- Fifty a year are needed to bring cooling air from a flush opening in an aircraft's side to its electric motor.
- Datum: x outboard to starboard from the centre plane, y aft from the nose, z up from the ground.
- Opening in the 1.2 mm shell, as (y, z): (636, 114), (772, 178), (772, 238), (636, 164), corner radius 5. The curved shell surface is supplied.
- Motor bell: 50 mm across, front end at y 1010, centre x 0, z 417. It must be able to move 50 mm forward for removal.
- A frame with its front face at y 878 has a window from z 215 to 414, available for passage and support. Beside the window the frame is a rim 20 mm wide along the shell.
- A frame ahead has its rear face at y 624.
- A second duct occupies the other side of the centre plane.
- Motor and controller lose up to 280 W, shared by both ducts. Dry air, up to 40 °C.

Air has to turn in from the skin without a scoop, then travel up and inward to the motor. The passage changes section and direction all the way, so it is printed in PA12 powder as one hollow piece. Its walls are 1.1 mm in sections square to y. The tube's floor climbs at about 41 degrees, so square to its face it is only 0.8 mm thick, and 0.7 mm at the mouth. That is about the least that PA12 powder prints soundly.

A ramp starts 3 mm under the skin at the front of the opening and falls to 34 mm at the rear, both measured level from the straight line across the opening's edges. There the air passes under the shell's edge into a closed tube. The tube ends in a 40 x 54 mm mouth at x 29, y 955, z 366. Its line, carried on, meets the bell. The mouth stays 55 mm ahead of the bell, so the motor can still come forward by 50. It also stays on its own side of the centre plane.

An 8 mm flange round the opening follows the inside of the shell for bonding, and clears the frame ahead. A tab 30 mm high meets the front of the rear frame and steadies the long free end.

The part in build123d (millimetres):

```python
"""Starboard air duct."""

import math
from functools import cache
from build123d import *

GLUE = 0.15  # bond line under a skin
SEAM = GLUE / 2  # half the bond line where two skins meet edge to edge
PLY = 4
POD_ROWS = [  # y, half width, belly, back
    (0, 0, 270, 270), (25, 50, 216, 334), (100, 113, 148, 404), (220, 165, 92, 465), (380, 183, 57, 504),
    (550, 179, 52, 528), (700, 163, 82, 539), (820, 141, 134, 543), (920, 114, 206, 544), (1000, 89, 283, 543.5),
    (1070, 69, 356, 543), (1145, 55, 414, 542), (1210, 48, 441, 541), (1278, 45, 450, 540)]
POD_L = POD_ROWS[-1][0]
POD_EGG, POD_SHOULDER = 0.09, 0.65  # the section is wider and squarer above than below
POD_T = 1.2
POD_STATIONS = [5, 7, 9.5, 13, 18, 25, 36, 52, 72, 96, 125, 160, 200, 245, 295, 350, 410, 470, 530, 590, 650, 710, 765, 815,
                860, 900, 940, 975, 1010, 1040, 1070, 1100, 1130, 1160, 1190, 1220, 1250, POD_L]
FRONT_FRAME_Y = 622
REAR_FRAME_Y = 880
BULKHEAD_Y = 1069
KEEL_X = 32
INLET = [(636, 114), (772, 178), (772, 238), (636, 164)]  # y, z of the flush inlet in each lower flank
INLET_R, INLET_DEPTH, INLET_LIP, DUCT_T, DUCT_LAP = 5, 34, 3, 1.1, 8  # a ramp leads down under the lip
DUCT_MOUTH, DUCT_SIZE, DUCT_TAB = (29, 955, 366), (40, 54), (285, 30)  # each duct blows at the motor's bell, and leaves it room to come out; z and height of its tab on the rear wing frame
FAR = 3000


def sin(a):
    return math.sin(math.radians(a))


def cos(a):
    return math.cos(math.radians(a))


def fair(xs, ys):
    """A natural cubic spline through the given values."""
    h, m = [b - a for a, b in zip(xs, xs[1:])], [0.0] * len(xs)
    for _ in range(40):
        for i in range(1, len(xs) - 1):
            bend = (ys[i + 1] - ys[i]) / h[i] - (ys[i] - ys[i - 1]) / h[i - 1]
            m[i] = (6 * bend - h[i - 1] * m[i - 1] - h[i] * m[i + 1]) / (2 * (h[i - 1] + h[i]))

    def at(x):
        i = sum(x > k for k in xs[1:-1])
        t = (x - xs[i]) / h[i]
        return ys[i] * (1 - t) + ys[i + 1] * t + h[i] ** 2 / 6 * (m[i] * ((1 - t) ** 3 - 1 + t) + m[i + 1] * (t ** 3 - t))
    return at


def solve(rising, low, high):
    """Where a rising function passes zero."""
    for _ in range(26):
        mid = (low + high) / 2
        low, high = (low, mid) if rising(mid) > 0 else (mid, high)
    return mid


def closed(edge, *corners):
    """The edge, closed by straight lines through the corners."""
    return Wire([edge, *Wire.make_polygon([edge @ 1, *corners, edge @ 0], close=False).edges()])


def band(outer, inner):
    return Wire([outer, Edge.make_line(outer @ 1, inner @ 1), inner, Edge.make_line(inner @ 0, outer @ 0)])


def rounded(corners, radius, grow=0):
    """A convex polygon with round corners, grown all round."""
    with BuildSketch() as shape:
        Polygon(*corners, align=None)
        if grow:
            offset(amount=grow, kind=Kind.INTERSECTION)
        fillet(shape.vertices(), max(radius + grow, 3))
    return shape.sketch


def prism(sketch, plane, length):
    return [Solid.extrude(plane * face, plane.z_dir * length) for face in sketch.faces()][0]


POD_LINES = [fair([math.sqrt(row[0]) for row in POD_ROWS], [row[k] for row in POD_ROWS]) for k in (1, 2, 3)]


def pod_skin(y, a):
    """The port side's point at y and at the angle a, -90 on the belly to 90 on the back."""
    half, belly, back = (line(math.sqrt(y)) for line in POD_LINES)
    shaped = 1 - cos(180 * y / POD_L) ** 4
    n = 2 + POD_SHOULDER * shaped * (1 + sin(a)) / 2
    q = (abs(cos(a)) ** n + abs(sin(a)) ** n) ** (-1 / n)
    return Vector(half * cos(a) * q * (1 + POD_EGG * shaped * sin(a) * q), y, (back + belly + (back - belly) * sin(a) * q) / 2)


def pod_point(y, a, inset=0, plate=0):
    """The same, inset under the skin; with plate, so that a frame of that thickness clears it."""
    p = pod_skin(y, a)
    along = (pod_skin(y, a + 0.05) - pod_skin(y, a - 0.05)).normalized()
    out = Vector(along.Z, 0, -along.X)
    slope = out.dot(pod_skin(y + 0.01, a) - p) / 0.01
    return p - out * (inset * math.hypot(1, slope) + abs(slope) * plate / 2)


def pod_curve(y, inset=0, plate=0):
    points = [Vector(max(p.X, SEAM), y, p.Z) for p in (pod_point(y, 180 * k / 16 - 90, inset, plate) for k in range(17))]
    ends = [(points[1].X * 1.006, 0, 0), (-points[-2].X * 1.006, 0, 0)]
    return Edge.make_spline(points, ends, parameters=list(range(17)), scale=False)


def pod_side(y, z):
    """The plane that touches the port side at y, z; its normal points out."""
    a = solve(lambda a: pod_skin(y, a).Z - z, -90, 90)
    p = pod_skin(y, a)
    aft = pod_skin(y + 0.01, a) - p
    return Plane(p, x_dir=aft, z_dir=aft.cross(pod_skin(y, a + 0.01) - p))


@cache
def pod_layer(outer, inner=None, first=0, last=POD_L):
    """The port half between two depths under the skin, or solid under the first."""
    stations = [y for y in POD_STATIONS if first <= y <= last]
    return Solid.make_loft([band(pod_curve(y, outer), pod_curve(y, inner)) if inner else closed(pod_curve(y, outer)) for y in stations])


def inlet_section(rims, outer, inner):
    """x, z of the corners between two depths under the line that joins a lower and an upper point of the inlet's rim."""
    (low, a), (high, b) = ((z, pod_side(y, z).origin.X) for y, z in rims)
    return [(a - inner, low), (a - outer, low), (b - outer, high), (b - inner, high)]


def duct_passage(grow=0, beyond=0):
    """The ramp, open to the outside, and the tube from under the lip to the mouth."""
    front, back, (x, end, z) = INLET[::3], INLET[1:3], DUCT_MOUTH
    mouth = [(x + i * DUCT_SIZE[0] / 2, z + j * DUCT_SIZE[1] / 2) for i, j in ((-1, -1), (1, -1), (1, 1), (-1, 1))]
    ramp = [(front[0][0], inlet_section(front, -INLET_DEPTH, INLET_LIP)), (back[0][0], inlet_section(back, -INLET_DEPTH, INLET_DEPTH))]
    if grow:  # end walls
        ramp = [(ramp[0][0] - grow, ramp[0][1]), *ramp, (ramp[1][0] + grow, ramp[1][1])]
    throat = [(back[0][0], inlet_section(back, INLET_LIP, INLET_DEPTH)), (end + beyond, mouth)]
    return [Solid.make_loft([(Plane.XZ.offset(-y) * rounded(corners, 3, grow)).wire() for y, corners in rows], ruled=True) for rows in (ramp, throat)]


DUCT_RUN = Vector(DUCT_MOUTH) - pod_side(*INLET[0]).origin
DUCT_PLANE = Plane(DUCT_MOUTH, x_dir=DUCT_RUN.cross(Vector(0, 0, 1)), z_dir=DUCT_RUN)


@cache
def make_starboard_air_duct():
    """Along z to its mouth; its flange is bonded under the shell, its tab to the rear wing frame.

    It is drawn in place on the port side, with x out to port, then moved so that the mouth's centre is the origin, and mirrored for starboard.
    """
    inside = lambda depth: pod_layer(depth, first=FRONT_FRAME_Y - 100, last=BULKHEAD_Y)
    with BuildPart() as duct:
        add(prism(rounded(INLET, INLET_R, DUCT_LAP), Plane.YZ.offset(2 * KEEL_X), FAR))
        add(inside(POD_T + GLUE + DUCT_T), mode=Mode.SUBTRACT)
        add(duct_passage(DUCT_T))
        with Locations((2 * DUCT_MOUTH[0], REAR_FRAME_Y - PLY / 2 - GLUE, DUCT_TAB[0])):
            Box(FAR, 2 * DUCT_T, DUCT_TAB[1], align=(Align.MIN, Align.MAX, Align.CENTER))
        add(inside(POD_T + GLUE), mode=Mode.INTERSECT)
        for room in duct_passage(beyond=GLUE):
            add(room, mode=Mode.SUBTRACT)
    return mirror(DUCT_PLANE.to_local_coords(duct.part), Plane.YZ)


result = make_starboard_air_duct()
```
